Please design the last gear of a servo, which drives the output hub. Take the hub's axis and middle plane as datum.

An idler with 13 teeth, module 0.9, 20 degrees, stands 14.85 mm away and spans -3.9 to -0.1 mm. An output disc lies on each side, its inner face 4.1 mm from the middle plane. Each disc is 7.8 mm thick and has four through holes of 2.91 mm, on a 6 mm radius at 45, 135, 225 and 315 degrees. The discs run in the housing and centre the gear. The housing leaves a radius of 11 mm between them.

A cross axle, 4.7 mm across its tips with arms 1.8 mm thick, passes through the middle. It slips in the discs, so this gear alone must grip it. A blocked output puts 0.24 N m on the gear, and either disc or the axle may take all of it. Yearly need: 450,000.

The centre distance asks for 20 teeth. At a 9 mm pitch radius, 0.24 N m is 27 N on the teeth. I mould the gear in acetal, which slides well and has the spring for press fits. The teeth span 7.8 mm of the 8.2 mm between the discs, with a 15.4 mm boss that just touches both.

Four pegs pass through the gear and stand 4 mm out on each side. If one disc takes everything, each peg carries 0.24 / (4 x 0.006) = 10 N. The pegs are 3 mm across, so they press into the 2.91 mm holes. Beyond the gear they are cross-shaped with ribs about 1.5 mm thick, which press in more easily than a full round and avoid a thick lump of plastic.

The cross hole is 4.68 mm over the tips, a light grip on the axle, with a lead-in at both ends. Four 3 mm holes core out the solid between the pegs.

CAD program (FreeCAD, mm):

```python
"""Hub gear."""

import math
import FreeCAD as App
import Part
from FreeCAD import Vector

DRAFT, BORE_DRAFT = 1, 0.6
CROSS_D, CROSS_ARM, GRIP = 4.68, 1.84, 5.2  # a cross hole grips the axle's four tips, over this length
ADDENDUM, DEDENDUM, BACKLASH, PRESSURE_ANGLE = 0.85, 1.2, 0.2, 20  # stub teeth, in modules
HUB_BACK = 4.1
PEG_D, PEG_RIB, PEG_R, PEG_L = 3, 1.6, 6, 4  # ribbed drive pegs between hub gear and discs
MESHES = [(0.9, 20, 13), (0.9, 13, 10), (0.75, 20, 10), (0.6, 27, 9), (0.5, 40, 30), (0.5, 30, 10)]
LAYER_D = (-3.9, -0.1)
ORIGIN, Z_DIR = Vector(0, 0, 0), Vector(0, 0, 1)


def polar(length, angle):
    return Vector(length * math.cos(math.radians(angle)), length * math.sin(math.radians(angle)), 0)


def turned(*profile):
    """A solid of revolution about z, from (radius, z) corners."""
    points = [Vector(r, 0, z) for r, z in profile]
    return Part.Face(Part.makePolygon(points + points[:1])).revolve(ORIGIN, Z_DIR, 360)


def disc(d, half, angle=DRAFT):
    """A disc drawn both ways from a parting line at z = 0."""
    end = d / 2 - half * math.tan(math.radians(angle))
    return turned((0, -half), (end, -half), (d / 2, 0), (end, half), (0, half))


def cross(d, arm, half, angle=DRAFT):
    """A cross drawn both ways from a parting line at z = 0, with draft on the flanks of its arms."""
    end = arm / 2 - half * math.tan(math.radians(angle))
    section = [(-end, -half), (end, -half), (arm / 2, 0), (end, half), (-end, half), (-arm / 2, 0)]
    points = [Vector(-d / 2, y, z) for y, z in section]
    bar = Part.Face(Part.makePolygon(points + points[:1])).extrude(Vector(d, 0, 0))
    return bar.fuse(bar.rotated(ORIGIN, Z_DIR, 90)).removeSplitter()


def grip_core(d, half):
    """The core of a seat along z that grips: straight in the middle, with a lead-in at each end."""
    land, mouth = min(GRIP / 2, half - 0.5), d / 2 + 0.15
    return turned((0, -half), (mouth, -half), (d / 2, -land), (d / 2, land), (mouth, half), (0, half))


def cross_hole(half, d=CROSS_D):
    """The core of a cross hole along z: drafted flanks, and tips that grip."""
    return cross(d + 1, CROSS_ARM, half, -DRAFT).common(grip_core(d, half)).removeSplitter()


def flank(module, teeth, radius):
    """Half the angle that an involute tooth takes at that radius."""
    base = module * teeth / 2 * math.cos(math.radians(PRESSURE_ANGLE))
    involute = lambda angle: math.tan(angle) - angle
    return math.degrees((math.pi - BACKLASH) / (2 * teeth) + involute(math.radians(PRESSURE_ANGLE)) - involute(math.acos(min(base / radius, 1))))


def toothed(teeth, side):
    """A gear's outline with a tooth on +x. side: (radius, half angle) from root to tip; the last three lie on the flank's arc."""
    rise, fall = ([polar(r, way * angle) for r, angle in side] for way in (-1, 1))
    tooth = []
    for points in (rise, fall):
        tooth.append(Part.Arc(*points[-3:]).toShape())
        if len(points) > 3:
            tooth.append(Part.makeLine(*points[:2]))
    tooth.append(Part.makeLine(rise[-1], fall[-1]))
    tooth.append(Part.makeLine(fall[0], polar(side[0][0], 360 / teeth - side[0][1])))
    edges = [edge.rotated(ORIGIN, Z_DIR, 360 * n / teeth) for n in range(teeth) for edge in tooth]
    return Part.Face(Part.Wire(Part.sortEdges(edges)[0]))


def flank_radii(module, teeth):
    pitch = module * teeth / 2
    root, tip, base = pitch - DEDENDUM * module, pitch + ADDENDUM * module, pitch * math.cos(math.radians(PRESSURE_ANGLE))
    start = base if base > root + 0.1 * module else root
    return [root] * (start > root) + [start, (start + tip) / 2, tip]


def spur(module, teeth, z0, z1):
    side = [(r, flank(module, teeth, r)) for r in flank_radii(module, teeth)]
    return toothed(teeth, side).translated(Vector(0, 0, z0)).extrude(Vector(0, 0, z1 - z0))


HUB_PEGS = [polar(PEG_R, 45 + 90 * n) for n in range(4)]

module, teeth, _ = MESHES[0]
gear = spur(module, teeth, LAYER_D[0], -LAYER_D[0])
gear = gear.fuse(disc(2 * PEG_R + PEG_D + 0.4, HUB_BACK)).removeSplitter()
peg_hole = disc(PEG_D, HUB_BACK, -DRAFT)
gear = gear.cut([peg_hole.translated(polar(PEG_R - 0.8, 90 * n)) for n in range(4)])
gear = gear.cut(cross_hole(HUB_BACK))

end = HUB_BACK + PEG_L
peg = turned((0, -end), (PEG_D / 2 - 0.3, -end), (PEG_D / 2, 0.3 - end), (PEG_D / 2, end - 0.3), (PEG_D / 2 - 0.3, end), (0, end))
peg = peg.common(cross(PEG_D + 1, PEG_RIB, end + 1, BORE_DRAFT)).removeSplitter()
gear = gear.fuse([peg.translated(centre) for centre in HUB_PEGS]).removeSplitter()

result = gear
Part.show(result)
```
